This frame carries the drive of a small servo, 30,000 a year. x runs from the case's middle; heights are from the frame's underside.

- Case: 39 x 19.2 outline. The cover sits at 6.0. The band below has a 17.2 round seat at x = -9.55 and sides 17.2 apart. Four 2 mm screws pass at ±17.3, ±7.4.
- Motor, x = -9.55: face at -1.1, boss 5 x 1, M1.6 threads 5 either side. Its 3.55 pinion ends at 3.8, the shaft at 3.9.
- Pins ending at 16.4: 2 x 16 at x = -1, 1.5 x 10 at x = -10. Their gears rest at 2.3 and 8.2. The first is 14.75 across; the second is a bell, 7.2 inside.
- Output bearing, x = 10: bore 5, width 2.5, underside 5.8, load 99 N, inside a wheel 16.3 across.
- Potentiometer, x = 10: 11 square, top at 0, bush 4.5 x 2.4, 3 mm shaft, screw ear at x = 2.2, underside -6.3, 2 thick.
- Circuit board: top at -18.1, needs a backstop near the +x end.

Outdoors, -10 to 50 °C.

Every axis of the drive starts here, so one moulding holds them all. PBT with 30% glass is stiff and hardly swells with damp, and everything pulls along the height, without slides.

A 1.2 mm deck carries the seats. The far pin stands almost over the motor, so a hood bridges the pinion with at least 0.17 mm round its tips and carries the pin on a post inside the bell-shaped gear. The hood is cut back where the first gear turns. Both pin holes are 0.01 mm under size and end on solid floors, 1.3 and 2.2 mm thick, that an anvil can back during pressing.

The bearing sits on a hollow spigot, 4.99 outside and 3.2 inside, so that the potentiometer's shaft passes through. At its foot 99 N x 5.85 mm gives about 24 MPa, and a rib ties it to the side walls. Below hang the potentiometer's pocket and screw boss, and two legs that stop the board. Lips 0.8 mm high locate band and cover.

CAD program (CadQuery, mm):

```python
"""Middle frame, built with z = 0 at its underside. Constants that end in _Z are heights above the underside of the case, 21.5 lower."""

from math import radians, tan
import cadquery as cq

CASE_L, CASE_W, CORNER_R = 39, 19.2, 1.2
FRAME_Z = 21.5
COVER_Z = 27.5
DRAFT = 0.6  # degrees
BAND_SIDE = 1
PLATE = 1.2
SCREW_X, SCREW_Y = 17.3, 7.4
SCREW_CLEAR_D = 2.3
SCREW_PILOT_D = 1.7
COVER_LOBE_R = 1.95
LIP_H, LIP_PLAY = 0.8, 0.04  # stepped lips between the case parts
TRAY_WALL = 1.65  # frame above the deck
ROOT_R = 0.35  # fillet of inside corners
RIM = 0.8
BAND_PLAY, BAND_LIP_X, BAND_LIP_L, FRAME_LIP_T = 0.1, 6.2, 16.6, 0.9  # lips that enter the band's bore as extruded
STAGES = ((9, 48, 0.3, 0.42, 20, 0.07), (11, 49, 0.3, 0.25, 25, 0.05), (9, 31, 0.45, 0.2, 25, 0.06), (12, 28, 0.55, 0.15, 22.5, 0.055))
CENTRES = [module * (pinion + wheel) / 2 for pinion, wheel, module, *_ in STAGES]
OUTPUT_X = 10
MIDDLE_X = OUTPUT_X - CENTRES[3]
FAR_X = MIDDLE_X - CENTRES[2]
MOTOR_X = MIDDLE_X - CENTRES[0]
DECK_Z = FRAME_Z + PLATE
GEAR1_Z, GEAR_GAP, END_PLAY = 23.8, 0.3, 0.2
FACES = (1.2, 1.7, 3.4, 4.9)  # face widths of the four wheels
GEAR2_Z = GEAR1_Z + FACES[0] + GEAR_GAP
OUTPUT_Z = GEAR2_Z + FACES[1] + GEAR_GAP
HAT_WALL = 1
MIDDLE_PIN, FAR_PIN, PIN_TOP_Z = (2, 16), (1.5, 10), 37.9  # diameter and length
PIN_PRESS = 0.01
PIN_LEAD = 0.15
MIDDLE_BOSS_R = 2.3
HOOD_R, HOOD_BORE_R, HOOD_Z, POST_R, POST_Z = 3, 1.95, 25.7, 1.8, 29.7  # bridge over the motor pinion
STAY_T = 1
DECK_STAY_Z = 25.4
LIP_GAP = 6.6  # in the frame's lips, beside the output wheel
LOWER_BEARING = (5, 8, 2.5)  # MR85ZZ
RING_T, LEAD_IN = 0.5, 0.3  # bearing ring's land, chamfers
SLIP = 0.01
OUTPUT_HUB_R = 3.4
MOTOR_D = 17
MOTOR_L = 17
MOTOR_Z = 20.4
BOND = 0.1
MOTOR_BOSS_D = 5
MOTOR_SCREW_Y = 5
MOTOR_SCREW_D = 1.6
MOTOR_PAD_R = 1.9  # bosses of its screws
SEAT_R = MOTOR_D / 2 + BOND
POT_W, POT_H, POT_POCKET_H = 11, 6.3, 2.4
POT_Z = FRAME_Z - POT_H
POT_BUSH_D = 4.5
POT_BUSH_H = 2.4
POT_SHAFT_D = 3
POT_EAR_X = -7.8
POT_EAR_T = 2
POT_BOSS_R = 2
POT_SCREW_L = 6
BOARD_TOP_Z = MOTOR_Z - MOTOR_L
LEG_X = 13.8
LEG_Y = 6.8
LEG_R = 1.15
CORNERS = [(sx * SCREW_X, sy * SCREW_Y) for sx in (-1, 1) for sy in (-1, 1)]
SLOPE = tan(radians(DRAFT))


def tip_radius(stage, wheel):
    pinion_teeth, wheel_teeth, module, shift, *_ = STAGES[stage]
    return module * (wheel_teeth / 2 + 1 - shift if wheel else pinion_teeth / 2 + 1 + shift)


def room(wall, lobe_r, z=0):
    """The inside of the case: a rectangle less the four corner posts."""
    x, y = CASE_L / 2 - wall, CASE_W / 2 - wall
    px, py = SCREW_X - lobe_r, SCREW_Y - lobe_r
    return (
        cq.Workplane("XY", origin=(0, 0, z))
        .moveTo(x, -py)
        .lineTo(x, py)
        .lineTo(SCREW_X, py)
        .tangentArcPoint((px, SCREW_Y), relative=False)
        .lineTo(px, y)
        .lineTo(-px, y)
        .lineTo(-px, SCREW_Y)
        .tangentArcPoint((-SCREW_X, py), relative=False)
        .lineTo(-x, py)
        .lineTo(-x, -py)
        .lineTo(-SCREW_X, -py)
        .tangentArcPoint((-px, -SCREW_Y), relative=False)
        .lineTo(-px, -y)
        .lineTo(px, -y)
        .lineTo(px, -SCREW_Y)
        .tangentArcPoint((SCREW_X, -py), relative=False)
        .close()
        .val()
    )


def drafted_room(wall, lobe_r, mouth, floor):
    """A moulded room between its mouth and its floor."""
    lean = abs(floor - mouth) * SLOPE
    return cq.Solid.makeLoft([room(wall, lobe_r, mouth), room(wall + lean, lobe_r + lean, floor)], True)


def turned(x, *points):
    """A half section (radius, height) revolved about the upright axis at x."""
    return cq.Workplane("XZ", origin=(x, 0, 0)).polyline(points).close().revolve(360, (0, 0, 0), (0, 1, 0))


def cone(x, y, z, bottom_r, top_r, height):
    """An upright cone that stands on (x, y, z)."""
    return cq.Workplane(obj=cq.Solid.makeCone(bottom_r, top_r, height, cq.Vector(x, y, z), cq.Vector(0, 0, 1)))


top, deck, motor, hood, post = (z - FRAME_Z for z in (COVER_Z, DECK_Z, MOTOR_Z, HOOD_Z, POST_Z))
thrust, bearing, ear, board = (z - FRAME_Z for z in (GEAR1_Z, OUTPUT_Z, POT_Z + POT_EAR_T, BOARD_TOP_Z))
spigot_r, bore_r, bush_r = (LOWER_BEARING[0] - SLIP) / 2, POT_SHAFT_D / 2 + END_PLAY / 2, POT_BUSH_D / 2 + LIP_PLAY
spigot_top, bush_top = bearing + LOWER_BEARING[2], POT_BUSH_H + END_PLAY
clear_r, wheel_r = tip_radius(0, True) + END_PLAY, tip_radius(3, True) + END_PLAY

# hood over the motor pinion with the far pin's post, cut back clear of gear 1
bridge = (
    turned(MOTOR_X, (0, deck), (HOOD_R, deck), (HOOD_R - END_PLAY, hood + HAT_WALL), (0, hood + HAT_WALL))
    .union(cone(FAR_X, 0, hood + HAT_WALL, POST_R + END_PLAY, POST_R, post - hood - HAT_WALL))
    .cut(turned(MIDDLE_X, (0, deck), (clear_r, deck), (clear_r + 0.16, hood), (clear_r + 0.2, post), (0, post)))
)

frame = (
    cq.Workplane("XY", origin=(0, 0, top))
    .placeSketch(cq.Sketch().rect(CASE_L, CASE_W).vertices().fillet(CORNER_R).reset())
    .extrude(-top, taper=DRAFT)
)
# tray over the deck, eased round the output wheel
frame = (
    frame.cut(cq.Workplane(obj=drafted_room(TRAY_WALL, COVER_LOBE_R, top, deck)))
    .faces(cq.selectors.NearestToPointSelector((0, 0, deck)))
    .edges()
    .fillet(ROOT_R)
)
recess_h = top - bearing + GEAR_GAP
frame = frame.cut(cone(OUTPUT_X, 0, top - recess_h, wheel_r - LIP_PLAY, wheel_r, recess_h))

# lips into the band; the curved one centres the motor's seat
lip_lean = LIP_H * tan(radians(8))
lip_r, lip_end = SEAT_R - BAND_PLAY, MOTOR_X + MOTOR_D / 4
curved_lip = turned(
    MOTOR_X, (lip_r - FRAME_LIP_T, 0), (lip_r, 0), (lip_r - lip_lean, -LIP_H), (lip_r - FRAME_LIP_T + lip_lean, -LIP_H)
).intersect(
    cq.Workplane("XZ")
    .polyline([(-CASE_L / 2, 0), (lip_end, 0), (lip_end - lip_lean, -LIP_H), (-CASE_L / 2, -LIP_H)])
    .close()
    .extrude(CASE_W / 2, both=True)
)
band_lip_y = (CASE_W - 2 * (BAND_SIDE + BAND_PLAY) - FRAME_LIP_T) / 2
band_lips = (
    cq.Workplane("XY")
    .pushPoints([(BAND_LIP_X, -band_lip_y), (BAND_LIP_X, band_lip_y)])
    .rect(BAND_LIP_L, FRAME_LIP_T)
    .extrude(-LIP_H, taper=8)
)
frame = frame.union(curved_lip).union(band_lips)

# lips into the cover
lobe_r = COVER_LOBE_R + LIP_PLAY
cover_lips = (
    cq.Sketch()
    .rect(CASE_L - 2 * (RIM + LIP_PLAY), CASE_W - 2 * (RIM + LIP_PLAY))
    .push([(x * (1 + lobe_r / SCREW_X), y * (1 + lobe_r / SCREW_Y)) for x, y in CORNERS])
    .rect(4 * lobe_r, 4 * lobe_r, mode="s")
    .reset()
    .rect(CASE_L - 2 * TRAY_WALL, CASE_W - 2 * TRAY_WALL, mode="s")
    .push([(OUTPUT_X, 0)])
    .rect(LIP_GAP, CASE_W, mode="s")
    .rect(CASE_W, LIP_GAP, mode="s")
    .reset()
)
frame = frame.union(cq.Workplane("XY", origin=(0, 0, top)).placeSketch(cover_lips).extrude(LIP_H, taper=5))
frame = frame.union(bridge)

# seat of the motor: a centring ring and two screw bosses on one rib
motor_screws = [(0, -MOTOR_SCREW_Y), (0, MOTOR_SCREW_Y)]
motor_seat = (
    cq.Sketch()
    .circle(MOTOR_BOSS_D / 2 + HAT_WALL)
    .rect(HAT_WALL, 2 * MOTOR_SCREW_Y)
    .push(motor_screws)
    .circle(MOTOR_PAD_R)
    .reset()
)
seat_r = MOTOR_BOSS_D / 2 + LIP_PLAY / 2
frame = (
    frame.union(cq.Workplane("XY", origin=(MOTOR_X, 0, motor)).placeSketch(motor_seat).extrude(-motor))
    .cut(turned(MOTOR_X, (0, motor), (seat_r + LEAD_IN, motor), (seat_r, motor + LEAD_IN), (seat_r, 0), (HOOD_BORE_R + END_PLAY, 0),
                (HOOD_BORE_R, hood), (0, hood)))
    .cut(
        cq.Workplane("XY", origin=(MOTOR_X, 0, motor))
        .pushPoints(motor_screws)
        .circle(MOTOR_SCREW_D / 2 + END_PLAY / 2)
        .extrude(deck - motor)
    )
)

# pocket and screw boss of the potentiometer
pot_rib_x = (POT_W + END_PLAY + HAT_WALL) / 2
frame = (
    frame.union(
        cq.Workplane("XY")
        .pushPoints([(OUTPUT_X - pot_rib_x, 0), (OUTPUT_X + pot_rib_x, 0)])
        .rect(HAT_WALL, POT_W - 4 * HAT_WALL)
        .extrude(-POT_POCKET_H, taper=DRAFT)
    )
    .union(cone(OUTPUT_X + POT_EAR_X, 0, ear, POT_BOSS_R, POT_BOSS_R + END_PLAY / 2, -ear))
    .cut(
        cq.Workplane("XY", origin=(OUTPUT_X + POT_EAR_X, 0, ear))
        .circle(SCREW_PILOT_D / 2)
        .extrude(POT_SCREW_L - POT_EAR_T + RING_T)
    )
)

# two legs that stop the board's free end, which a foam pad under the board presses up
for y in (-LEG_Y, LEG_Y):
    frame = frame.union(cone(LEG_X, y, board, LEG_R + board * SLOPE, LEG_R, -board))

# hollow boss of the lower bearing, stayed to the side walls; its shoulder touches the inner ring only
frame = (
    frame.union(
        cq.Workplane("XY", origin=(OUTPUT_X, 0, deck))
        .rect(STAY_T, CASE_W - TRAY_WALL)
        .extrude(DECK_STAY_Z - DECK_Z, taper=DRAFT)
    )
    .union(turned(OUTPUT_X, (0, deck), (OUTPUT_HUB_R, deck), (OUTPUT_HUB_R - END_PLAY / 2, bearing - PLATE), (spigot_r + RING_T - END_PLAY / 2, bearing - LEAD_IN),
                  (spigot_r + RING_T - END_PLAY / 2, bearing), (spigot_r, bearing), (spigot_r, spigot_top - LEAD_IN), (spigot_r - LEAD_IN, spigot_top), (0, spigot_top)))
    .cut(turned(OUTPUT_X, (0, 0), (bush_r + LEAD_IN, 0), (bush_r, LEAD_IN), (bush_r, bush_top), (bore_r + END_PLAY / 2, bush_top + LEAD_IN),
                (bore_r, spigot_top), (0, spigot_top)))
)

# seats of the gear pins, each on a solid floor that the press's anvil backs
frame = frame.union(
    cq.Workplane("XY", origin=(MIDDLE_X, 0, motor + END_PLAY)).circle(MIDDLE_BOSS_R).extrude(thrust - motor - END_PLAY)
)
for x, mouth, (d, length) in ((MIDDLE_X, thrust, MIDDLE_PIN), (FAR_X, post, FAR_PIN)):
    hole_r = (d - PIN_PRESS) / 2
    depth = mouth - (PIN_TOP_Z - length - FRAME_Z)
    frame = frame.cut(cq.Workplane("XY", origin=(x, 0, mouth)).circle(hole_r).extrude(-depth))
    frame = frame.cut(cone(x, 0, mouth - PIN_LEAD, hole_r, hole_r + PIN_LEAD, PIN_LEAD))

for x, y in CORNERS:
    frame = frame.cut(cone(x, y, 0, SCREW_CLEAR_D / 2, SCREW_CLEAR_D / 2 - top * SLOPE, top))

result = frame
```
